A lift carries a food cradle on cross rods. This one steadies the cradle's lower end, and its ends run along two tracks.

Measured along the rod from its middle:

- The cradle's two forks straddle it at ±67 mm, with openings for a 10 mm rod. In a jam each presses on it with 170 N, square to the lift.
- A guide roller, 19.6 mm long with a 7 mm bore, turns on each end between 130 and 150 mm. It must not wander inward.
- Each end enters a drive block at 155.5 mm, in a socket 7 mm wide and 6 mm deep. In a jam the block pushes it with 100 N, the same way as the forks. An M4 screw comes through the block on the rod's axis.
- Rice, vinegar and water reach it. No grease is allowed.

We need 1,500 a year.

Bending decides the middle and the rollers decide the ends, so this is a stepped bar. Stainless 303 stands up to the wet food bay and turns well.

The body is 10 mm across, to suit the forks. With support at the rollers' centres, 140 mm out, a jam gives at most 170 × 73 = 12.4 N m. Over 98 mm³ that is 126 MPa, well below the steel's yield of about 240.

At ±130 mm the rod steps down to 6.95 mm. The shoulder keeps the roller from wandering inward, and 0.05 mm of clearance lets it turn dry. The same diameter runs on into the block's socket, so each end needs one turned size. Under the roller the block's push gives only 100 × 18.5 = 1.9 N m, or 56 MPa.

The rod is 323 mm long and so reaches the sockets' floors. Each end is tapped M4, 11 mm deep, so that the screw pulls it tight against the floor. Small chamfers lead the ends in.

The model, in CadQuery:

```python
"""Lower rod."""

import cadquery as cq

PITCH = {3: 0.5, 4: 0.7, 5: 0.8, 6: 1}  # metric coarse threads
LOWER_ROD_D = 10
ROD_HALF = 130
JOURNAL_D, JOURNAL_PLAY, ROD_SOCKET, ROD_THREAD_L = 7, 0.05, 6, 11
CARRIAGE_X = 166.5
CARRIAGE_W = 22


def tapped_hole(body, side, d, length):
    """A blind thread in the middle of the face on that side, with the drilled hole under it."""
    return (
        body.faces(side).workplane().hole(d, length)
        .faces(side).workplane().hole(d - PITCH[d], length + 3 * PITCH[d])
    )


ROD_END = CARRIAGE_X - CARRIAGE_W / 2 + ROD_SOCKET
d = LOWER_ROD_D
half = ROD_HALF
end_d = JOURNAL_D - JOURNAL_PLAY
end = ROD_END
thread_l = ROD_THREAD_L
lead = 0.4

half_outline = [
    (d / 2, half - 0.2),
    (d / 2 - 0.2, half),
    (end_d / 2, half),
    (end_d / 2, end - lead),
    (end_d / 2 - lead, end),
    (0, end),
]
rod = (
    cq.Workplane("XZ")
    .polyline([(r, -z) for r, z in half_outline[::-1]] + half_outline)
    .close()
    .revolve(360, (0, 0, 0), (0, 1, 0))
)
rod = tapped_hole(rod, ">Z", 4, thread_l)
rod = tapped_hole(rod, "<Z", 4, thread_l)

result = rod
```
